- Hangs one side of a grapple shell on its pivot pin and stiffens the shell's skin.
- Datum: pin axis; x outward, y up.
- Pin: 24.94 mm in diameter; it turns with the shell.
- Cross tube of the shell: 51 mm in diameter at x 62, y 14.
- Skin: inner radius 99 mm about x 113, y −46, from the tube over the top, then straight down at x 212 to a lip at y −167. The rib lies inside it and should take little of the shell's room.
- Outer face round the pin: either a 50 mm disc spring, or the pin's head with a locking block that reaches 26.0 mm from the axis.
- Load: up to 50 kN at the pin, in the plane of the rib.
- Grit, shocks.
- 800 a year.

One flat plate can link pin, tube and skin, so I cut it by laser from 10 mm S355 and weld it in. The 25 mm pin hole is reamed afterwards, in line through the whole shell. Since the pin turns with the shell, this hole needs no bush: 50 kN on 25 × 10 mm is 200 MPa, without sliding.

The nose has a 33 mm radius, so the disc spring or the locking block sits wholly on steel. It leaves 20.5 mm round the hole, and 50,000 / (2 × 20.5 × 10) = 122 MPa.

Round the tube the plate forms an open ring of 38 mm radius, with a 51.3 mm hole to slide over it. Beyond that it follows the skin as a strip only 16 mm deep down to the lip, which stiffens the thin skin and leaves the shell open for the load. A hollow curve widens the strip toward the tube, where the bending is greatest. A small relief clears the weld where skin and tube meet.

CAD program (build123d, mm):

```python
"""Hinge rib."""

from math import acos, asin, atan2, cos, degrees, dist, hypot, radians, sin
from build123d import *

def polar(radius, angle, centre=(0, 0)):
    return (centre[0] + radius * cos(radians(angle)), centre[1] + radius * sin(radians(angle)))


PIVOT_Z = 284
PIN_HOLE = 25
NOSE_R = 33
WELD_PLAY = 0.3
ROLL_CENTRE, ROLL_R, SKIN_T = (113, -46), 99, 4
INNER_FACE = ROLL_CENTRE[0] + ROLL_R
LIP_H = 102
LIP_UP = 15
LIP_BOTTOM = LIP_UP - PIVOT_Z
LIP_TOP = LIP_BOTTOM + LIP_H
TUBE_CENTRE, TUBE_D = (62, 14), 51
TUBE_WALL = 5
TUBE_RING = 38
RELIEF_ANGLE = 6
TUBE_REACH = dist(ROLL_CENTRE, TUBE_CENTRE)
ROLL_ANGLE = degrees(atan2(TUBE_CENTRE[1] - ROLL_CENTRE[1], TUBE_CENTRE[0] - ROLL_CENTRE[0]) - acos((ROLL_R**2 + TUBE_REACH**2 - TUBE_D**2 / 4) / (2 * ROLL_R * TUBE_REACH)))
RIB_T, RIB_DEPTH = 10, 16
GUSSET_R, GUSSET_ANGLE = 48, 36  # where a rib widens toward the tube
RIB_GUSSET = (*polar(ROLL_R - RIB_DEPTH - GUSSET_R + 0.5, GUSSET_ANGLE, ROLL_CENTRE), -GUSSET_R)
LEVER_HEEL = (112, 64, 0)
RIB_SHOULDER = (68, 46, 0)
LOW_ARCH = (32, 28, 32)


def outline(circles):
    """The face inside a band laid anticlockwise round circles (x, y, r): r = 0 is a corner, r < 0 a hollow."""
    runs = []
    for (x0, y0, r0), (x1, y1, r1) in zip(circles, circles[1:] + circles[:1]):
        heading = degrees(atan2(y1 - y0, x1 - x0) - asin((r1 - r0) / hypot(x1 - x0, y1 - y0)))
        runs.append((polar(r0, heading - 90, (x0, y0)), polar(r1, heading - 90, (x1, y1)), polar(1, heading)))
    with BuildSketch() as sketch:
        with BuildLine():
            for (start, end, heading), (following, _, _) in zip(runs, runs[1:] + runs[:1]):
                Line(start, end)
                if dist(end, following) > 1e-6:
                    TangentArc(end, following, tangent=heading)
        make_face()
    return sketch.sketch


def skin_section(thickness, angle=ROLL_ANGLE):
    """The skin seen from the side: straight from the lip, then rolled over to the tube."""
    with BuildSketch() as sketch:
        with BuildLine():
            for radius in (ROLL_R, ROLL_R + thickness):
                Line((ROLL_CENTRE[0] + radius, LIP_TOP), polar(radius, 0, ROLL_CENTRE))
                CenterArc(ROLL_CENTRE, radius, 0, angle)
            Line((INNER_FACE, LIP_TOP), (INNER_FACE + thickness, LIP_TOP))
            Line(polar(ROLL_R, angle, ROLL_CENTRE), polar(ROLL_R + thickness, angle, ROLL_CENTRE))
        make_face()
    return sketch.sketch


circles = [(0, 0, NOSE_R), (*TUBE_CENTRE, TUBE_RING), RIB_GUSSET, (*ROLL_CENTRE, RIB_DEPTH - ROLL_R), (INNER_FACE - RIB_DEPTH, LIP_TOP, 0),
                         (INNER_FACE + RIB_DEPTH, LIP_TOP, 0), (INNER_FACE + RIB_DEPTH, LEVER_HEEL[1], 0), LEVER_HEEL, RIB_SHOULDER, LOW_ARCH]
eyes = []
thickness = RIB_T
horn = ROLL_ANGLE

with BuildPart() as part:
    with BuildSketch():
        add(outline(circles))
        add([skin_section(ROLL_R, horn), skin_section(SKIN_T + WELD_PLAY)], mode=Mode.SUBTRACT)
        with Locations(TUBE_CENTRE):
            Circle((TUBE_D + WELD_PLAY) / 2, mode=Mode.SUBTRACT)
        relief = ((ROLL_R + SKIN_T / 2, horn - RELIEF_ANGLE), (ROLL_R + SKIN_T / 2, ROLL_ANGLE), (ROLL_R - TUBE_WALL, ROLL_ANGLE))
        Polygon(TUBE_CENTRE, *[polar(*corner, ROLL_CENTRE) for corner in relief], align=None, mode=Mode.SUBTRACT)
    extrude(amount=thickness)
    with Locations((0, 0), *eyes):
        Hole(PIN_HOLE / 2)

result = part.part
```
